This tube passes the turning of a pipette's volume spindle, 1 µL a turn and up to 40 N mm, to its counter while the spindle slides inside. Measured up from the underside of the handle's lower wall, it runs in bores of 10.5 mm (0 to 2.3 mm) and 10 mm (34.7 to 36.9 mm), carries two free acetal rings (2.3 to 21.8 mm, bored at least 10.4 mm, the lower one widened to 11.7 mm up to 4.7 mm) and turns a third by a 9.76 mm bore with flats 8.76 mm apart (21.9 to 34.6 mm). The spindle's steel hexagon, 6.5 mm across flats and 3 mm thick, is centred at 32.7 mm for 2 µL and 41.7 mm for 20 µL, and strokes down to 29.2 mm; a 7.6 mm piston head works between 5 and 20 mm, a nut's flange descends to 43.2 mm at most, the tube must stay in when the cone below is removed, and 100,000 are needed a year.

Two of the acetal rings turn on this tube, so I mould it in PA6 to avoid acetal rubbing on acetal.

The lower part is 10.2 mm across with a bore of at least 8.2 mm for the piston head. The upper part is 9.8 mm with flats 8.8 mm apart, a 0.04 mm push fit in the third ring, and the small step between them locates that ring.

The hexagon socket must let the spindle slide, so it has play. It is closest where the hexagon sits at 2 µL, 6.74 mm across flats, because a lost fraction of a microlitre matters most there. The play is about 8°, or 8/360 = 0.02 µL. From that waist it widens towards both ends, so two mould cores can draw out; at 20 µL the play is about 13°.

Two slotted fingers with 0.5 mm barbs snap above the lower wall and keep the tube in. The top ends at 42.7 mm, 0.5 mm short of the nut's lowest position.

CAD program (CadQuery, mm):

```python
"""Drive sleeve.

The solid's X runs up from its own lower end, 0.1 mm above the underside of the handle's lower wall.
The constants ending in _X, and DRIVE_TOP, DRIVE_HEX and DRIVE_WAIST, count from the lower end of the pipette's tip cone."""

import math

import cadquery as cq

PLAY, RUN = 0.1, 0.15  # a side, between mouldings that lie together and that run
LEAD = 0.5
TURNS = 18
STROKE = 10
BLOW_OUT = 2.5
SETTING, FULL = TURNS * LEAD, STROKE + BLOW_OUT
OVERRUN = 0.5
WALL = 2.2
LOWER_WALL_X = 125.8
STOPPER_X = 184
RING_PITCH = 6.8
TENS_GEAR_X = 139.5
TOOTH_WIDTH = 1.3
TENS_X = LOWER_WALL_X + WALL + PLAY
UNITS_X = TENS_GEAR_X + TOOTH_WIDTH + PLAY
TENTHS_X = UNITS_X + RING_PITCH
DRIVE_D, DRIVE_TOP_D, DRIVE_FLATS = 10.2, 9.8, 8.8
RING_BORE = DRIVE_D / 2 + RUN
HEX_AF = 6.5
HEX_X = 166
HEX_HEIGHT = 3
NUT_FLANGE = 2
DRIVE_X, DRIVE_TOP = LOWER_WALL_X + PLAY, STOPPER_X - NUT_FLANGE - FULL - OVERRUN - 0.5
DRIVE_HEX, DRIVE_WAIST = TENTHS_X - 1, HEX_X + HEX_HEIGHT / 2 - SETTING  # the socket starts, and fits closest at 2 uL


def turned(*corners):
    """Revolves an outline of (x, radius) about X."""
    return cq.Workplane("XY").polyline(corners).close().revolve(360, (0, 0, 0), (1, 0, 0))


def keyed(d, flats):
    """A circle with two flats."""
    return cq.Sketch().circle(d / 2).rect(d + 1, flats, mode="i")


def hexagon_d(flats):
    """The diameter over the corners of a hexagon."""
    return flats / math.cos(math.pi / 6)


barb, step, socket, waist, top = [x - DRIVE_X for x in (TENS_X + 0.3, TENTHS_X, DRIVE_HEX, DRIVE_WAIST, DRIVE_TOP)]

sleeve = cq.Workplane("YZ").circle(DRIVE_D / 2).extrude(step)
sleeve = sleeve.union(
    cq.Workplane("YZ", origin=(step, 0, 0)).placeSketch(keyed(DRIVE_TOP_D, DRIVE_FLATS)).extrude(top - step)
)
sleeve = sleeve.cut(turned((top - 1, DRIVE_TOP_D / 2), (top, DRIVE_FLATS / 2 + PLAY), (top, 6), (top - 1, 6)))

# two barbed fingers catch behind the lower wall and keep it in when the cone is off
barbs = turned((barb, 5), (barb, RING_BORE + 0.35), (barb + 0.4, RING_BORE + 0.35), (barb + 1.8, 5))
sleeve = sleeve.union(barbs.intersect(cq.Workplane("XY").box(12, 12, 3)))
slots = cq.Workplane("XY").pushPoints([(0, 0, 2), (0, 0, -2)]).box(9, 12, 1, centered=(False, True, True))
sleeve = sleeve.cut(slots)

sleeve = sleeve.cut(turned((0, 0), (0, 4.3), (socket, 4.11), (socket, 0)))
hex_socket = (
    cq.Workplane("YZ", origin=(socket, 0, 0))
    .polygon(6, hexagon_d(HEX_AF + 0.46))
    .workplane(offset=waist - socket)
    .polygon(6, hexagon_d(HEX_AF + 0.24))
    .workplane(offset=top - waist)
    .polygon(6, hexagon_d(HEX_AF + 0.42))
    .loft(ruled=True)
)
sleeve = sleeve.cut(hex_socket)

result = sleeve
```
